A power capsule, 130 mm in diameter, slides in and out through the rearmost cross-frame of an ROV. Design that frame. Positions are from the capsule's axis (x sideways, z up, mm).

- The capsule has a rail under it, 12 wide and 5 deep, with screw heads 2.2 high. The rail must set its angle.
- Tie rods: M6 at (±66, ±59).
- Backbone bar on top, underside at z 91, with M5 screws at x ±11 from above.
- A thruster bracket on each side of the aft face, 40 long and 42 high. Its outer end is centred at (±108, -2) and it slopes 5.2° down inward. M4 screws sit 5 and 33 from that end, 15.5 either side of its centreline. Thrust is 85 N, about 80 outboard of the bracket's middle.
- Thruster leads, 5.5 thick, pass beside the capsule at (±70, -4); their 15 mm plugs must get through when it is out.
- Latch posts: M5 at (±60, -42). Two zinc anodes, 26 in diameter.
- The fairing is 98 from the centre outside, with side openings from z -26 to 26. Its wall is 3. Outside it narrows to 93 at z 48 and 48 at z 91, and to 84 near its floor, whose inside is at z -111.
- Sea water; 300 a year.

The frame is a ring round the capsule with an ear on each side for the thrusters. I cut it by laser from 8 mm 6061-T6 plate, then drill and tap it in a jig and hard anodise it. The thickness suits the backbone's M5 screws, which are tapped into the edge and keep 1.5 mm of metal on each side.

The capsule's hole is 130.8 mm. A notch at its foot, 12.6 mm wide and 9 mm deep, guides the rail with 0.3 mm on each side and clears the screw heads.

The ears reach about 109 mm from the centre, through the fairing's side openings, so the brackets bolt flat on the plate. The thrust puts 85 × 80 = 6.8 N m on a bracket, about 100 N on the most loaded of its four screws.

Slots for the leads open into the capsule's hole. With the capsule out, a plug goes through the big hole and the lead is laid sideways into its slot. The anodes sit below the capsule, on M5 threads. The anodising would insulate them, and they would protect nothing. So before it, mask all threads, a 24 mm circle under each anode, and the edge under the backbone, through which the zinc protects the rest of the frame.

CAD program (build123d, mm):

```python
"""Stern rib. Its own x runs sideways and y up, from a point 246 below the capsule's axis; its z runs forward from the aft face.

Names and tables for the whole vehicle have y aft and z up, from the same height.
"""

import math
from collections import namedtuple
from types import SimpleNamespace
from build123d import *

X, Y, Z = Vector(1, 0, 0), Vector(0, 1, 0), Vector(0, 0, 1)
SIDES = (1, -1)  # port, starboard
PITCH = {2: 0.4, 2.5: 0.45, 3: 0.5, 4: 0.7, 5: 0.8, 6: 1, 8: 1.25}
CLEAR = {2: 2.4, 2.5: 2.9, 3: 3.4, 4: 4.5, 5: 5.5, 6: 6.6, 8: 9}


def sin(degrees):
    return math.sin(math.radians(degrees))


def cos(degrees):
    return math.cos(math.radians(degrees))


def tan(degrees):
    return math.tan(math.radians(degrees))


def ring_of(radius, count, first=0):
    return [(radius * cos(first + 360 * k / count), radius * sin(first + 360 * k / count)) for k in range(count)]


def frame(origin, z, x=None):
    return Location(Plane(origin, x_dir=x, z_dir=z))


WALL = 3
AXIS_Z = 246  # hull and capsule lie on one axis
FLOOR_Z = 91
STERN_Y = 330
PARTING = [(-200, 290), (170, 317), (198, 314), (264, AXIS_Z), (400, AXIS_Z)]  # y, z of the joint, laid along the shoulder so that both shells draw
BODY_ROWS = [  # y; shoulder x, z; slope x, z; crown x, z; foot of the flank x, z; belly x
    (-180, 127, 295, 78, 321, 27, 336, 123, 200, 113),
    (-150, 140, 297, 84, 325, 29, 342, 133, 200, 125),
    (-118, 149, 299, 88, 328, 30, 348, 140, 201, 135),
    (-60, 162, 303, 94, 338, 33, 360, 148, 200, 140),
    (0, 175, 307, 100, 345, 35, 361.5, 155, 191, 141),
    (71, 190, 312, 106, 351, 35, 361.5, 159, 186, 141),
    (135, 202, 317, 112, 353, 31, 364, 159, 184, 141),
    (158, 197, 319, 109, 351, 29, 364, 154, 184, 140),
    (185, 160, 321, 88, 347, 27, 363, 141, 186, 133),
    (207, 130, 317, 69, 345, 26, 361.5, 122, 188, 115),
    (236, 110, 307, 57, 342, 25, 359, 104, 190, 96),
    (274, 98, 295, 48, 337, 22, 359, 91, 190, 84),
    (302, 91, 286, 42, 331, 12, 364, 85, 190, 78),
    (342, 79, 272, 34, 320, 8, 360, 75, 190, 69),
]
RAMP_Y, RAMP_Z = 215, 166  # the belly rises to the stern
ROOF_SCREWS = [(77, 320), (77, 337), (72, 335)]  # x, and z of the seat on each of the first three ribs
RIB_T = 8
RIB_Y = (-118, -3, 189, 270)
RIB_GAP = 6  # from a rib's edge to the outside of the shell
ROD_SPOTS = [(x, AXIS_Z + z) for x in (66, -66) for z in (59, -59)]
SPINE_Z = 337
SPINE_SCREW_X = 11
STRUT_START = 13
SOCKET_T = 33
SOCKET_DEPTH = 27
SOCKET_SCREWS = [(along, up) for along in (5, 33) for up in (15.5, -15.5)]
FRONT_WAY = (87, 20)
FRONT_SOCKET_SCREWS = [(x, s * z) for x, z in ((81, 14.5), (104, 13)) for s in SIDES]
PORT_BLOCK, PORT_AXIS, PORT_SCREW = (22, 36, 38), 22, (17, 12.5)  # across, high, along; the port's distance from the rib
PORT_SPOTS = [(150, 262, 1, -1, -59), (130, 178, 0, 1, -147)]  # block's face x, z, rib, its side, way of the barrel from aft
CABLE_SLOT = (93, 238, 18, 82)  # x, z, wide, high
TETHER_WAY, LOG_WAY_Z, PLUG_WAY = (25, 315), 152, 16  # every outside lead is threaded plug first
HULL = SimpleNamespace(r=70, bore=62, wall=3.5, length=179, flange=14, screw=4, circle=66, first=30, ring=116)
CAPSULE = SimpleNamespace(r=65, bore=59, wall=3, length=232, flange=14, screw=3, circle=62, first=0, ring=110)  # 130 x 260 over its caps; both tubes buckle above 85 bar
CAP_CIRCLE = 75.5
CAP_Y = RIB_Y[1] + RIB_T / 2
KEY_NOTCH = (12.6, 9)
ANODES = [(24, 160), (-24, 160)]
LATCH_X = 60
LATCH_Z = 204
LAMP_X = 91
LAMP_Z = 153
LAMP_LEAD = 13
YOKE_POST = (45, 140)
FRONT_LOG_Z = 138
HANGER_SCREW_X = (79, 97)
Plug = namedtuple("Plug", "y pins pitch hole high")
MAIN = SimpleNamespace(
    name="Main", r=32, spigot=54, saddle=(70, 120), lead=85, gland=10, cable=8.5, core=3, plate=79,
    rotor_r=18, shaft=10, bearing=(26, 8), seal=22, tail=(150, 164, 21), screw=4, screws=4, circle=15.5,
    duct_r=66, duct=(151, 215), vanes=4, hub_r=15, hub=(173, 201), blade=9.5, nut=8, anode=(17, 12),
    rod=6, flat=(74, 106), guard=[(42, 119), (70, 140), (70, 230), (-71, 230)], spread=26,
    fin_r=24, fin_flat=-14, driver=(44, 88, 5), driver_holes=[(15, -38), (15, -3), (-15, -3)], signal=(-14.5, -38),
    supply=Plug(-38, 2, 7.2, 4.5, 15.5), phases=Plug(-3, 3, 7, 3.8, 15.5))  # XT60 and MR60
CORNER = SimpleNamespace(
    name="Corner", r=22.5, spigot=7, saddle=(23, 63), lead=43, gland=8, cable=5.5, core=1.7, plate=37,
    rotor_r=11, shaft=8, bearing=(22, 7), seal=18, tail=(102, 120, 17), screw=3, screws=3, circle=13,
    duct_r=51, duct=(113, 169), vanes=5, hub_r=12, hub=(128, 150), blade=7, nut=6, anode=(13, 10),
    rod=5, flat=(25, 61), guard=[(32, 74), (58, 110), (58, 176)], spread=21,
    fin_r=15, fin_flat=-6.5, driver=(32, 46, 5), driver_holes=[(10.6, -11), (-10.6, -11)], signal=(-10.4, -17.8),
    supply=Plug(-18.8, 2, 5, 1.8, 10.7), phases=Plug(-8.1, 3, 3.5, 1.9, 10.7))  # XT30 and MR30
STATOR_L = 50
LOCK_NUTS = {3: (5.5, 2.4, 4), 6: (10, 5.2, 7), 8: (13, 6.8, 9.2)}  # ISO 10511: across, hexagon's height, height
for size in (MAIN, CORNER):
    size.bore = size.r - 4.5
    size.plate_end = size.plate + size.bearing[1] + 3
    size.stator_at = size.plate_end + 1
    size.rear_bearing = size.stator_at + STATOR_L + 1
    size.seat_end = size.rear_bearing + size.bearing[1] + 0.2  # end float, so that the stack never nips the bearings
    size.throat = size.tail[1] + 3.5
    size.pin_at = size.hub[0] + 2
    size.flat_y = 3.5 + 0.2 * size.rod
    size.driver_at = size.plate - 2 - size.driver[1] / 2
    size.fin = (size.driver_at - size.driver[1] / 2, size.driver_at + size.driver[1] / 2 + 0.5)
    size.notch_r = size.bearing[0] / 2 + 2
    size.anode_at = size.hub[1] + 1.6 + LOCK_NUTS[size.nut][2]
    size.guard_bolts = [(-size.guard[0][0], z) for z in (size.flat[0] + 7, size.flat[1] - 7)]
TOE, CANT, SWEEP, MAIN_RISE = 10, 26, 36, 10
REAR_RISE = CANT - math.degrees(math.asin(sin(CANT) * cos(SWEEP)))  # so that front and rear share one saddle


def thruster(name, size, side, root, axis, inward, strut, hand):
    """One thruster's frames. root: where its strut meets the pod; axis: nose to duct; inward: along the strut."""
    root, axis, inward = (Vector(side * v[0], v[1], v[2]) for v in (root, axis, inward))
    across = (inward - axis * inward.dot(axis)).normalized()
    pod = frame(root - across * size.r - axis * size.lead, axis, across)
    flip = size is CORNER and axis.dot(inward) < 0
    up = (Z - inward * inward.Z).normalized()
    return SimpleNamespace(
        name=name, size=size, side=side, axis=axis, inward=inward, across=across, normal=axis.cross(across), up=up, root=root, pod=pod, hand=hand, length=strut,
        saddle=pod * Pos(0, 0, size.lead) * Rot(180 * flip, 0, 0), flip=flip,
        strut=frame(root + inward * STRUT_START, inward, axis.cross(across)),
        socket=frame(root + inward * (STRUT_START + strut - SOCKET_DEPTH), inward.cross(up), inward))


SIDE_NAMES = {1: "port", -1: "starboard"}
MAINS = [thruster(f"main {SIDE_NAMES[s]}", MAIN, s, (226, CAP_Y + SOCKET_T / 2, 278), (sin(TOE), cos(TOE), 0), (-cos(MAIN_RISE), 0, -sin(MAIN_RISE)), 91, s) for s in SIDES]
FRONTS = [thruster(f"front {SIDE_NAMES[s]}", CORNER, s, (205, -240, 238), (-sin(CANT), 0, -cos(CANT)), (-cos(SWEEP), sin(SWEEP), 0), 136, s) for s in SIDES]
REARS = [thruster(f"rear {SIDE_NAMES[s]}", CORNER, s, (148, RIB_Y[3] + (RIB_T + SOCKET_T) / 2, 248), (sin(CANT), 0, -cos(CANT)), (-cos(REAR_RISE), 0, -sin(REAR_RISE)), 54, -s) for s in SIDES]


def toward(a, b, distance):
    f = distance / math.dist(a[:2], b[:2])
    return (a[0] + (b[0] - a[0]) * f, a[1] + (b[1] - a[1]) * f)


def outline(corners):
    """A face through corners (x, y), (x, y, chamfer) or (x, y, 0, radius)."""
    edges, spans = [], []
    for k, corner in enumerate(corners):
        before, here, after = corners[k - 1], Vector(corner[:2]), corners[(k + 1) % len(corners)]
        u, v = (Vector(toward(corner, other, 1)) - here for other in (before, after))
        half = u.get_angle(v) / 2
        cut = corner[3] / tan(half) if len(corner) == 4 else corner[2] if len(corner) == 3 else 0
        spans.append((here + u * cut, here + v * cut))
        if len(corner) == 4:
            edges.append(Edge.make_three_point_arc(spans[-1][0], here + (u + v).normalized() * corner[3] * (1 / sin(half) - 1), spans[-1][1]))
        elif cut:
            edges.append(Edge.make_line(*spans[-1]))
    edges += [Edge.make_line(a[1], b[0]) for a, b in zip(spans, spans[1:] + spans[:1]) if (a[1] - b[0]).length > 1e-6]
    face = Face(Wire(edges))
    return face if face.normal_at().Z > 0 else -face


def both_sides(half):
    return half + [(-p[0], *p[1:]) for p in reversed(half)]


Bore = namedtuple("Bore", "at along d depth tap tap_depth pitch blind")


def drilled(at, along, d, depth, blind=False):
    return Bore(Vector(at), Vector(along), d, depth, 0, 0, 0, blind)


def tapped(at, along, m, length, through=False, pitch=0):
    """A tapped hole; a blind one is drilled three pitches deeper than its thread."""
    pitch = pitch or PITCH[m]
    return Bore(Vector(at), Vector(along), round(m - pitch + 0.01, 1) if m > 3 else m - pitch, length + 3 * pitch * (not through), m, length, pitch, not through)


def bore(holes):
    cutters = []
    for hole in holes:
        r = hole.d / 2
        thread = [(hole.tap / 2, 0), (hole.tap / 2, hole.tap_depth)] if hole.tap else [(r, 0)]
        core = [(r, hole.tap_depth)] * bool(hole.tap) + [(r, hole.depth)] if hole.depth > hole.tap_depth else []
        shape = outline([(0, 0), *thread, *core, (0, hole.depth + hole.blind * r * tan(31))])
        cutters.append(frame(hole.at, hole.along) * Solid.revolve(Plane.XZ * shape, 360, Axis.Z))
    add(cutters, mode=Mode.SUBTRACT)


def along(rows, y):
    """The row at y, on curves that pass through the rows and never overshoot them."""
    rates = [[(v - u) / (b[0] - a[0]) for u, v in zip(a, b)] for a, b in zip(rows, rows[1:])]
    slopes = [rates[0], *([2 * p * q / (p + q) if p * q > 0 else 0 for p, q in zip(a, b)] for a, b in zip(rates, rates[1:])), rates[-1]]
    k = max(min(sum(row[0] <= y for row in rows), len(rows) - 1) - 1, 0)
    h = rows[k + 1][0] - rows[k][0]
    t = (y - rows[k][0]) / h
    return [(1 + 2 * t) * (1 - t) ** 2 * a + t * (1 - t) ** 2 * h * p + t * t * (3 - 2 * t) * b + t * t * (t - 1) * h * q
            for a, b, p, q in zip(rows[k], rows[k + 1], slopes[k], slopes[k + 1])]


def parting_z(y):
    (a, za), (b, zb) = next(pair for pair in zip(PARTING, PARTING[1:]) if y <= pair[1][0])
    return za + (zb - za) * (y - a) / (b - a)


FLOOR_SCREWS = [(s * x, y) for y in RIB_Y[1:3] for s in SIDES for x in HANGER_SCREW_X]
BOW_SCREWS = [(s * HANGER_SCREW_X[0], RIB_Y[0]) for s in SIDES]


def port_frames():
    """For each tool port: its block's place, and its own."""
    for x, z, rib, way, barrel in PORT_SPOTS:
        for side in SIDES:
            base = RIB_Y[rib] + way * RIB_T / 2
            yield SimpleNamespace(side=side, rib=rib, way=way, block=frame((side * x, base, z), Y * way, X * side),
                                  port=frame((side * x, base + way * PORT_AXIS, z), X * side, (0, cos(barrel), sin(barrel))))


PORTS = list(port_frames())


def floor_z(y):
    return FLOOR_Z + WALL + max(y - RAMP_Y + 8, 0) * (RAMP_Z - FLOOR_Z) / (STERN_Y - RAMP_Y)


def side_line(y, gap):
    """Half the lower shell's section at y, a gap inside it, from the bilge up to the shoulder."""
    _, width, *_, xf, zf, xb = along(BODY_ROWS, y)
    return [(xb - 3 - gap, floor_z(y) + 16), (xb + 1 - gap, zf - 10), (xf - 1 - gap, zf + 4), (xf + 0.5 - gap, zf + 33), (width - 4 - gap, parting_z(y) - 8)]


def socket_screws(unit):
    return [unit.socket * Pos(at, up, 0) for at, up in SOCKET_SCREWS]


def port_screws(port):
    return [port.block * Pos(-PORT_SCREW[0], y, PORT_BLOCK[2]) for y in (PORT_SCREW[1], -PORT_SCREW[1])]


LEAD_WAYS = [*[(0, s * LAMP_X, LAMP_Z + LAMP_LEAD) for s in SIDES], (0, 0, FRONT_LOG_Z + 2), (1, 0, LOG_WAY_Z)]  # rib, x, z
RIB_WINDOWS = [  # of the port side; the main rib is solid above its struts, where it carries their thrust round the cable slot
    [[(8, 102), (69, 102), (69, 114), (88, 114), (88, 102), (113, 102), (118, 112), (120, 149), (57, 149), (57, 127), (8, 127)], [(15, 151), (50, 155), (76, 157), (76, 174), (48, 178), (15, 168)],
     [(80, 181), (102, 181), (102, 200), (125, 200), (126, 213), (78, 213)], [(80, 264), (129, 264), (131, 284), (90, 306), (80, 301), (80, 294), (64, 291)], [(18, 323), (52, 306), (57, 317), (18, 330)]],
    [[(15, 102), (69, 102), (69, 117), (125, 117), (129, 182), (141, 198), (142, 231), (109, 231), (109, 189), (79, 189), (77, 174), (46, 174), (15, 162)],
     [(22, 327), (54, 310), (66, 318), (66, 329), (22, 331)]],
    [[(6, 102), (69, 102), (69, 117), (111, 117), (115, 172), (77, 172), (28, 177), (6, 164)],
     [(79, 181), (116, 181), (121, 192), (122, 222), (130, 302), (88, 323), (80, 317), (80, 295), (63, 288), (74, 256), (88, 254), (88, 230), (72, 228), (64, 204), (79, 196)]],
    [[(40, 148), (63, 148), (71, 173), (56, 176), (44, 186), (36, 179)]],
]


def rib_sketch(k):
    y = RIB_Y[k] + (RIB_T / 2 if k > 1 else -RIB_T / 2)
    bottom = floor_z(y) + 3 * (k == 3)
    side = side_line(y, RIB_GAP)
    if k < 3:
        x, seat = ROOF_SCREWS[k]
        top = [(x + 7.5, seat), *[(x - 10, seat), (24, SPINE_Z)] * (seat < SPINE_Z)]
        half = [(side[0][0] - 9, bottom), *side, *top]
    else:
        ear = REARS[0].socket.position
        half = [(side[0][0] - 10, bottom), *side[:2], (83, ear.Z - 21), (ear.X + 1, ear.Z - 20), (ear.X - 1, ear.Z + 21), (86, ear.Z + 25), (80, 300), (48, 328), (18, SPINE_Z)]
    ways = [(s * FRONT_WAY[0], FRONTS[0].root.Z, FRONT_WAY[1]) for s in SIDES if k == 0] + [(x, z, PLUG_WAY) for rib, x, z in LEAD_WAYS if rib == k]
    with BuildSketch() as sketch:
        add(outline([(*p, 0, 4) for p in both_sides(half)]))
        with Locations((0, AXIS_Z)):
            Circle((HULL.r if k < 2 else CAPSULE.r) + 0.4, mode=Mode.SUBTRACT)
        add([outline([(s * x, z, 0, 2) for x, z in window]) for window in RIB_WINDOWS[k] for s in SIDES], mode=Mode.SUBTRACT)
        if k == 1:
            with Locations(*[(s * CABLE_SLOT[0], CABLE_SLOT[1]) for s in SIDES]):
                RectangleRounded(*CABLE_SLOT[2:], 6, mode=Mode.SUBTRACT)
        for x, z, d in ways + [(x, z, CLEAR[6]) for x, z in ROD_SPOTS]:
            with Locations((x, z)):
                Circle(d / 2, mode=Mode.SUBTRACT)
        if k == 2:  # notch for the tether's lead
            with Locations((TETHER_WAY[0] - 1, TETHER_WAY[1] - 4)):
                SlotOverall(22, 13, rotation=70, mode=Mode.SUBTRACT)
        if k > 1:  # notches for the capsule's rail and the rear thrusters' leads
            with Locations((0, AXIS_Z - CAPSULE.r)):
                RectangleRounded(KEY_NOTCH[0], 2 * KEY_NOTCH[1], 1, mode=Mode.SUBTRACT)
            with Locations(*[(s * 68, AXIS_Z - 4) for s in SIDES]):
                SlotOverall(26, 12, mode=Mode.SUBTRACT)
    return sketch.sketch.face()


def rib_holes(k):
    """Tapped and drilled holes of a rib."""
    through = lambda m, spots: [tapped((x, z, RIB_T), -Z, m, RIB_T, through=True) for x, z in spots]
    holes = through(4, [(at.position.X, at.position.Z) for port in PORTS if port.rib == k for at in port_screws(port)])
    holes += through(4, [(at.position.X, at.position.Z) for unit in {1: MAINS, 3: REARS}.get(k, []) for at in socket_screws(unit)])
    if k == 0:
        holes += [drilled((s * x, FRONTS[0].root.Z + z, RIB_T), -Z, CLEAR[5], RIB_T) for s in SIDES for x, z in FRONT_SOCKET_SCREWS]
        holes += through(5, [(s * YOKE_POST[0], YOKE_POST[1]) for s in SIDES])
    if k == 1:
        holes += through(4, [(x, AXIS_Z + z) for x, z in ring_of(CAP_CIRCLE, 4)])
    if k == 3:
        holes += through(5, [*ANODES, *[(s * LATCH_X, LATCH_Z) for s in SIDES]])
    if k < 3:
        holes += [tapped((s * ROOF_SCREWS[k][0], ROOF_SCREWS[k][1], RIB_T / 2), -Y, 4, 9) for s in SIDES]
    holes += [tapped((x, FLOOR_Z + WALL, RIB_T / 2), Y, 5, 13 if k else 9) for x, y in FLOOR_SCREWS + BOW_SCREWS if y == RIB_Y[k]]
    if k:
        holes += [tapped((s * SPINE_SCREW_X, SPINE_Z, RIB_T / 2), -Y, 5, 11.5) for s in SIDES]
    return holes


sketch = rib_sketch(3)
thickness = RIB_T
holes = rib_holes(3)

with BuildPart() as piece:
    extrude(sketch, thickness, dir=Z)
    if holes:
        bore(holes)

result = piece.part
```
